Holds the start of a free cable loop beside a robot's turning head.
- Datum: centre of four M6 threads in the head's flat top, 26 apart outward and 40 apart fore and aft.
- The harness is Ø40 and runs forward through a pipe clip. The clip's centre lies 84 outward and 15 rearward of the datum, and its two M6 screws are 72 apart, in line outward.
- From the clip the loop runs forward and rises to the moving arm. It may sag, and must not drop onto a steel stop that passes below the head's edge, up to about 290 ahead of the datum on the harness's line. Nor may it slip off outward.
- The head's edge is about 68 outward of the datum.
- Allow 200 N from the moving loop.
- 200 a year; welding dust.

A flat shelf with one upturned edge does this, so it is laser-cut from 6 mm S235 and bent once. It is then tumbled, so that no edge cuts the harness, and painted.

- Four holes of 6.6 fix it to the head's top.
- The clip's two M6 threads are tapped straight into the sheet. An M6 x 8 through the clip's 3 mm foot gets 5 of thread, and no nuts are needed underneath.
- Ahead of the clip, a tongue 85 wide inside the upturned edge reaches 290 forward, as far as the stop, and carries the loop where it sags. A tongue of 200 would leave the last 90 open to the stop. With 200 N at its tip it twists the 70 wide neck: 200 × 290 / (70 × 6² / 3) = 69 MPa in shear, about half of S235's yield in shear.
- The outer edge turns up by about 70 over a length of 375, right to the tongue's tip. The harness's top lies about 50 above the head at the clip, and 46 where the loop lies on the tongue, so it can't slip over there. If the edge ended 100 ahead of the datum, the loop could slip off the tongue's open side onto the stop.
- The inner corner where the tongue meets the neck is rounded by 20.

CAD program (CadQuery, mm):

```python
"""Outrigger: x outward, y forward, z up from the head's top. The datum, the centre of the four fixing holes, is at (24, 0, 0)."""

import math
import cadquery as cq

K_FACTOR = 0.38
CLEAR = {3: 3.4, 4: 4.5, 5: 5.5, 6: 6.6, 8: 9, 10: 11, 12: 13.5, 16: 17.5, 20: 22}
HARNESS_CLIP_SPAN = 72
OUTRIGGER_CLIP = (108, -15)
THICKNESS = 6
BEND_X = 166  # middle of the bend in the flat
# Tongue and upturned edge end together at y = 290, the stop's furthest reach on the harness's line
BACK, FRONT = -35, 290

# The inner radius is one thickness
inner, outer = THICKNESS, 2 * THICKNESS
bend_allowance = math.radians(90) * THICKNESS * (1 + K_FACTOR)
bend_start = BEND_X - bend_allowance / 2
bend_end = BEND_X + bend_allowance / 2


def height(x):
    """Height on the upturned edge of a place x in the flat."""
    return outer + x - bend_end


# Tongue
tongue = (
    cq.Workplane("XY")
    .polyline([(0, BACK), (bend_start, BACK), (bend_start, FRONT), (80, FRONT), (80, 35), (0, 35)])
    .close()
    .extrude(THICKNESS)
    .edges("|Z and <X")
    .fillet(4)
    .edges("|Z")
    .edges(cq.selectors.BoxSelector((79, 34, -1), (81, FRONT + 1, THICKNESS + 1)))
    .fillet(20)
)
fixings = (
    cq.Workplane("XY", origin=(24, 0, 0))
    .rarray(26, 40, 2, 2)
    .circle(CLEAR[6] / 2)
    .extrude(THICKNESS)
)
tapped = (
    cq.Workplane("XY", origin=(*OUTRIGGER_CLIP, 0))
    .pushPoints([(HARNESS_CLIP_SPAN / 2, 0), (-HARNESS_CLIP_SPAN / 2, 0)])
    .circle(6 / 2)
    .extrude(THICKNESS)
)
tongue = tongue.cut(fixings).cut(tapped)

# Bend
s = math.sqrt(0.5)
bend = (
    cq.Workplane("XZ", origin=(bend_start, FRONT, 0))
    .moveTo(0, 0)
    .threePointArc((outer * s, outer - outer * s), (outer, outer))
    .lineTo(inner, outer)
    .threePointArc((inner * s, outer - inner * s), (0, THICKNESS))
    .close()
    .extrude(FRONT - BACK)
)

# Upturned edge
face_x = bend_start + inner
mid_x = face_x + THICKNESS / 2
upturn = (
    cq.Workplane("YZ", origin=(face_x, 0, 0))
    .polyline([
        (BACK, outer),
        (BACK, height(180)),
        (-85, height(180)),
        (-85, height(232)),
        (FRONT, height(232)),
        (FRONT, outer),
    ])
    .close()
    .extrude(THICKNESS)
)
for y, x, radius in ((-85, 180, 4), (-85, 232, 8), (FRONT, 232, 20)):
    upturn = (
        upturn.edges("|X")
        .edges(cq.selectors.NearestToPointSelector((mid_x, y, height(x))))
        .fillet(radius)
    )

result = tongue.union(bend).union(upturn)
```
